One half of a sprung hinge in a pipe robot; 10 a year, splashed with water. Datum: hinge axis and hinge mid-plane. The hub fills 2.75 to 26 mm from that plane.

- Bearing 27 × 32 × 4, flush with the inner face; a seal's lip needs this face flat out to 40.5 mm diameter.
- The other half's 27 mm spigot reaches to 12.25 mm. Its 60° dog, at 12.5 to 13.3 mm radius, needs 190° of travel, then a stop.
- Spring: 2.1 mm square wire, 22.3 mm mean diameter, ending at 13.8 mm in a 9.5 mm tangential leg. Torque up to 2.3 Nm; fully wound, its inside shrinks to about 18.6 mm.
- Wires pass inside the coil, round a 10 mm tube.
- End cap: 30 mm bore, eight M2 on a 34 mm circle.
- Link arm on a 38 mm seat: M2.5 at ±35°, 10.5 and 19.5 mm; between them a 2.5 mm pin at 10.25 mm and a 4 mm wire hole at 21 mm.

Nearly every surface is round about the hinge axis, so the hub is turned, then milled and drilled. The spring's leg pushes on its slot with about 2.3 Nm / 9.5 mm = 240 N, and the M2.5 threads have only a 4 mm wall; both speak for 7075.

The bearing is pressed into a 31.98 mm seat. Around it a thin flange widens the face to 41 mm, because the seal's lip needs more face than a 38 mm hub offers.

The coil lies in a ring-shaped room, 18.2 to 25 mm across, on a seat 1 mm thick. The room's inner wall backs the coil when it is fully wound, and its 16 mm bore leaves a lane for the wires. A 2.5 mm slot takes the straight leg.

The dog sweeps a milled track; what stays is a 110° lug, since 360 − 60 − 190 = 110. The pin locates the arm, so the four screws only clamp.

CAD program (CadQuery, mm):

```python
"""Middle spring hub. z = 0 is the hinge's mid-plane and the hub lies below it, so the brief's distances are negative here; X points to the link arm."""

import math
import cadquery as cq


def sin(degrees):
    return math.sin(math.radians(degrees))


def cos(degrees):
    return math.cos(math.radians(degrees))


def polar(radius, degrees):
    return radius * cos(degrees), radius * sin(degrees)


MOST_FOLD = 107  # degrees from straight; here the hinge is shut and its two links meet
OUTER, INNER = 1, -1  # the hand of the two outer hinges and of the middle one
LEAST_FOLD = {OUTER: -60, INNER: -80}  # a bend folds any hinge back by 48 degrees, a T-branch the middle one by 78
PITCH = {2: 0.4, 2.5: 0.45, 3: 0.5}
DRILL_POINT = 0.6  # height of a 118 degree point for each mm of radius
PRESS = 0.02
LEAD_IN = 0.3
HINGE_BEARING = (27, 32, 4)  # extra-thin series
HUB_D, HUB_BORE, HUB_END = 38, 30, 26
HUB_R = HUB_D / 2
SEAL_GAP = 5.5
SEAL_FLANGE = 41
FLANGE_THICK = 1.2
FLANGE_EDGE = 0.2
MID_SEAM = SEAL_GAP / 2
SPRING_BORE = 25
RING_SHOULDER = 30.2
DOG_ARC = 60
LUG_FROM = 4.7
LUG_TO = 10
DOG_SPARE = 3  # the dog still has so many degrees to go when a hinge has sprung shut
SEAT_AT = 11.5
SEAT_THICK = 1
ARBOR_D = 18.2
ARBOR_BORE = 16
ARBOR_MOUTH = 1
CAP_HOLES, CAP_CIRCLE, CAP_THREAD = 8, 17, 4.2
SADDLE_ANGLE = 35
SADDLE_THREAD = 4.9
SADDLE_SCREW = 2.5
DOWEL_D = 2.5
DOWEL_AT = 7.5
DOWEL_DEEP = 5
WIRE_PORT = 4
WIRE_PORT_Z = 21
PORT_DEEP = 6
SPRING_R = 11.15
LEG_SLOT, LEG_LONG, LEG_AT = 2.5, 9.5, 200
MID_SADDLE_Z = (10.5, 19.5)


def turned(points):
    """A turned piece from its half section through (radius, z)."""
    return cq.Workplane("XZ").polyline(points).close().revolve(360, (0, 0, 0), (0, 1, 0))


def radial(angle, radius, z):
    """A place on the hub's side, with Z out of it."""
    return cq.Plane(origin=(*polar(radius, angle), z), xDir=(0, 0, -1), normal=(*polar(1, angle), 0))


def drilled_depth(d, depth):
    return depth + 2 * PITCH[d]


def tapped(body, places, d, depth):
    """Tapped holes, drilled two pitches deeper than the thread; the M2 ones are blind, the M2.5 ones come out through the 4 mm wall."""
    core, end = (d - PITCH[d]) / 2, drilled_depth(d, depth)
    drill = turned([(0, 0), (d / 2, 0), (d / 2, -depth), (core, -depth), (core, -end), (0, -end - core * DRILL_POINT)]).val()
    for place in places:
        body = body.cut(cq.Workplane(obj=drill.moved(cq.Location(place))))
    return body


def bored(place, d, depth):
    return cq.Workplane(place).circle(d / 2).extrude(-depth)


def saddle_places(levels, radius):
    return [radial(way * SADDLE_ANGLE, radius, z) for way in (1, -1) for z in levels]


CAP_SCREWS = [polar(CAP_CIRCLE, (k + 0.5) * 360 / CAP_HOLES) for k in range(CAP_HOLES)]


def dowel_z(seam):
    return seam - SEAL_GAP - DOWEL_AT


def lug_arc(hand):
    return 360 - DOG_ARC - (MOST_FOLD + DOG_SPARE - LEAST_FOLD[hand])


def dog_travel(hand, z0, z1):
    """What the dog sweeps in the spring hub; the lug, opposite the saddle, is what stays."""
    inner, outer = SPRING_BORE / 2 - 2.5, HUB_BORE / 2
    last = 180 - lug_arc(hand) / 2
    return (
        cq.Workplane("XY", origin=(0, 0, z0))
        .moveTo(*polar(inner, -last))
        .threePointArc((inner, 0), polar(inner, last))
        .lineTo(*polar(outer, last))
        .threePointArc((outer, 0), polar(outer, -last))
        .close()
        .extrude(z1 - z0)
        .edges("|Z").edges("<X").fillet(1.6)
    )


def spring_hub_section(seam):
    c, face, seat, bore, arbor = LEAD_IN, seam - SEAL_GAP, (HINGE_BEARING[1] - PRESS) / 2, HUB_BORE / 2, ARBOR_BORE / 2
    under, flange = face - SEAT_AT - SEAT_THICK, SEAL_FLANGE / 2
    return [
        (seat + c, face), (flange - FLANGE_EDGE, face), (flange, face - FLANGE_EDGE), (flange, face - FLANGE_THICK), (HUB_R, face - FLANGE_THICK),
        (HUB_R, c - HUB_END), (HUB_R - c, -HUB_END), (bore + c, -HUB_END),
        (bore, 2 * c - HUB_END), (bore, under), (arbor + ARBOR_MOUTH, under), (arbor, under + ARBOR_MOUTH), (arbor, face - LUG_FROM - c), (arbor + c, face - LUG_FROM),
        (RING_SHOULDER / 2, face - LUG_FROM), (RING_SHOULDER / 2, face - HINGE_BEARING[2]), (seat, face - HINGE_BEARING[2]), (seat, face - c)]


seam = MID_SEAM
hand = INNER
levels = MID_SADDLE_Z
thread = SADDLE_SCREW

face = seam - SEAL_GAP
seat_plane = cq.Workplane("XY", origin=(0, 0, face - SEAT_AT))
spring_room = seat_plane.circle(SPRING_BORE / 2).circle(ARBOR_D / 2).extrude(SEAT_AT)
leg_slot = (
    seat_plane.transformed(rotate=(0, 0, hand * LEG_AT))
    .center(SPRING_R, -hand * LEG_LONG / 2)
    .slot2D(LEG_LONG + LEG_SLOT, LEG_SLOT, 90)
    .extrude(SEAT_AT)
)

hub = turned(spring_hub_section(seam)).cut(spring_room)
hub = tapped(hub, [cq.Plane(origin=(x, y, -HUB_END), xDir=(1, 0, 0), normal=(0, 0, -1)) for x, y in CAP_SCREWS], 2, CAP_THREAD)
hub = hub.cut(leg_slot).cut(dog_travel(hand, face - LUG_TO, face - LUG_FROM))
hub = tapped(hub, saddle_places([-z for z in levels], HUB_R), thread, SADDLE_THREAD)
hub = hub.cut(bored(radial(0, HUB_R, -WIRE_PORT_Z), WIRE_PORT, PORT_DEEP))
hub = hub.cut(bored(radial(0, HUB_R, dowel_z(seam)), DOWEL_D - PRESS, DOWEL_DEEP))

result = hub
```
